This compound gear is the second of four stages in a servo, and it has to turn round a fixed bridge that stands on its own axis. Heights are from the deck, in mm.

The bridge is Ø6.3 up to 2.9, then Ø4.2 up to 5.4. From its top a steel pin, Ø1.4, runs on up to a fixed boss at 10.85. The gear turns on the pin.

Both mating gears share an axis 9.0 away. The driving pinion, in nylon, has 10 teeth, module 0.3, shift +0.35, from 1.35 to 3.55; the wheel below it, Ø15.4, has its top at 1.35. Our stage is 5 : 1. The driven wheel, in glass-filled PBT, has 35 teeth, module 0.4, Ø14.8, from 8.0 to 10.7, and needs 35 : 9.

At stall the gear carries about 0.04 N·m. It runs greased at up to 715 rpm. 200,000 a year.

With a bridge in the way, the gear becomes a bell: wheel at the bottom, pinion on top, and a hollow between them.

The wheel has 50 teeth at module 0.3 and a 1.4 mm face, starting at 1.75 so that it clears the wheel below by 0.4. The hollow is 6.6 mm across at its roof and slightly wider at the mouth, about 0.3 clear of the bridge's wider part. The bell is 8.8 outside and closes at 6.7, well under the driven wheel.

The pinion has nine teeth at module 0.4, shifted outward by 0.55 against undercut. That leaves a wall of 0.8 mm round the 1.43 bore. It is 4 mm long, to 10.7. Between bridge and upper boss the gear floats 0.3 in all.

Acetal runs well on steel and is unlike both mating plastics. It is injection moulded, with a shallow ring in the underside that keeps the gate scars clear of the wheel below.

The model, in CadQuery:

```python
"""Second gear.

It stands on z = 0, which is 1.75 above the deck. SECOND_Z, THIRD_WHEEL_Z, GEARS_TOP, BRIDGE_TOP and BELL_TOP
are heights from the servo's underside, where the deck is at 22.
"""

import math
import cadquery as cq

LEAD_IN = 0.2


class Stage:
    def __init__(self, module, pinion, wheel, centres, shift, pinion_tip, wheel_tip, face, backlash):
        self.module, self.pinion, self.wheel, self.centres = module, pinion, wheel, centres
        self.shift = shift  # the pinion's
        self.pinion_tip, self.wheel_tip = pinion_tip, wheel_tip
        self.face = face  # the wheel's
        self.backlash = backlash


STAGES = [
    Stage(0.3, 10, 50, 9, 0.4, 3.78, 15.36, 1, 0.06),  # module 0.25 is usual in this stage, but the finest hob is 0.3
    Stage(0.3, 10, 50, 9, 0.35, 3.76, 15.36, 1.4, 0.06),
    Stage(0.4, 9, 35, 9, 0.55, 4.72, 14.76, 2.7, 0.04),
    Stage(0.45, 13, 36, 11.2, 0.4, 7.12, 16.96, 4.1, 0.04),
]
PRESSURE_ANGLE, ROOT_ROUND = 20, 0.25
END_PLAY = 0.15  # above and below each gear, or the pair on the centre pin
SECOND_Z = 23.75
THIRD_WHEEL_Z = 30
GEARS_TOP = THIRD_WHEEL_Z + STAGES[2].face
GEAR_BORE = 1.43
BRIDGE_TOP = 27.4
BELL_D, BELL_BORE, BELL_TOP = 8.8, 6.6, 28.7
SECOND_GATE_R = 5
WELL_W = 1.4
WELL_H = 0.25


def polar(r, degrees):
    return (r * math.cos(math.radians(degrees)), r * math.sin(math.radians(degrees)))


def turned(*profile):
    """A solid of revolution about z from (diameter, z) corners."""
    return cq.Workplane("XZ").polyline([(d / 2, z) for d, z in profile]).close().revolve(360, (0, 0, 0), (0, 1, 0))


def core_pin(d, mouth, end, lead_in=LEAD_IN, draft=0.0):
    """A round hole along z, d across at its end, with a chamfer at its mouth."""
    way = math.copysign(1, end - mouth)
    wide = d + 2 * draft * abs(end - mouth)
    return turned((0, mouth), (wide + 2 * lead_in, mouth), (wide, mouth + way * lead_in), (d, end), (0, end))


def gate_well(r):
    """A shallow ring in a gear's underside, which keeps the gates' scars clear of what passes below."""
    foot, floor = WELL_W + 2 * WELL_H, WELL_W
    return turned((2 * r - foot, 0), (2 * r - floor, WELL_H), (2 * r + floor, WELL_H), (2 * r + foot, 0))


def wheel_shift(stage):
    """The profile shift that the stage's centres leave for its wheel."""
    alpha, count = math.radians(PRESSURE_ANGLE), stage.pinion + stage.wheel
    working = math.acos(stage.module * count / 2 * math.cos(alpha) / stage.centres)
    return (math.tan(working) - working - math.tan(alpha) + alpha) * count / (2 * math.tan(alpha)) - stage.shift


def teeth(z, module, count, shift, tip_d, backlash, first):
    """An involute spur gear in plan, with a tooth at the angle first."""
    alpha = math.radians(PRESSURE_ANGLE)
    pitch_r = module * count / 2
    base_r, tip_r, root_r = pitch_r * math.cos(alpha), tip_d / 2, pitch_r - module * (1.25 - shift)
    thickness = module * (math.pi / 2 + 2 * shift * math.tan(alpha)) - backlash

    def half(r):
        roll = math.acos(min(1, base_r / r))
        return math.degrees(thickness / (2 * pitch_r) + math.tan(alpha) - alpha - math.tan(roll) + roll)

    foot_r = root_r + ROOT_ROUND * module
    start_r = max(base_r, foot_r)
    radii = [start_r + (tip_r - start_r) * (k / 4) ** 1.5 for k in range(5)]
    plan = cq.Workplane("XY", origin=(0, 0, z)).moveTo(*polar(foot_r, first - half(start_r)))
    for k in range(count):
        middle = first + k * 360 / count
        rise = [polar(r, middle - half(r)) for r in radii]
        fall = [polar(r, middle + half(r)) for r in reversed(radii)]
        if foot_r < base_r:
            plan = plan.lineTo(*rise[0])
        plan = (
            plan.spline(rise[1:], includeCurrent=True)
            .threePointArc(polar(tip_r, middle), fall[0])
            .spline(fall[1:], includeCurrent=True)
        )
        if foot_r < base_r:
            plan = plan.lineTo(*polar(foot_r, middle + half(base_r)))
        plan = plan.threePointArc(
            polar(root_r, middle + 180 / count), polar(foot_r, middle + 360 / count - half(start_r))
        )
    return plan.close()


def pinion_teeth(stage, z, toward):
    """A stage's pinion, with a tooth toward its wheel."""
    return teeth(z, stage.module, stage.pinion, stage.shift, stage.pinion_tip, stage.backlash / 2, toward)


def wheel_teeth(stage, z, toward):
    """A stage's wheel, with a gap toward its pinion."""
    return teeth(z, stage.module, stage.wheel, wheel_shift(stage), stage.wheel_tip, stage.backlash / 2, toward + 180 / stage.wheel)


def make_second_gear():  # shaped like a bell over the bridge
    face = STAGES[1].face
    roof, bell, height = (z - SECOND_Z for z in (BRIDGE_TOP + END_PLAY, BELL_TOP, GEARS_TOP))
    return (
        wheel_teeth(STAGES[1], 0, 0)
        .extrude(face)
        .union(turned((0, face), (BELL_D + 0.2, face), (BELL_D, bell - 0.4), (BELL_D - 0.8, bell), (0, bell)))
        .union(pinion_teeth(STAGES[2], bell, 0).extrude(height - bell))
        .cut(gate_well(SECOND_GATE_R))
        .cut(core_pin(BELL_BORE, 0, roof, 0.2, 0.03))
        .cut(core_pin(GEAR_BORE, roof, height))
    )


result = make_second_gear()
```
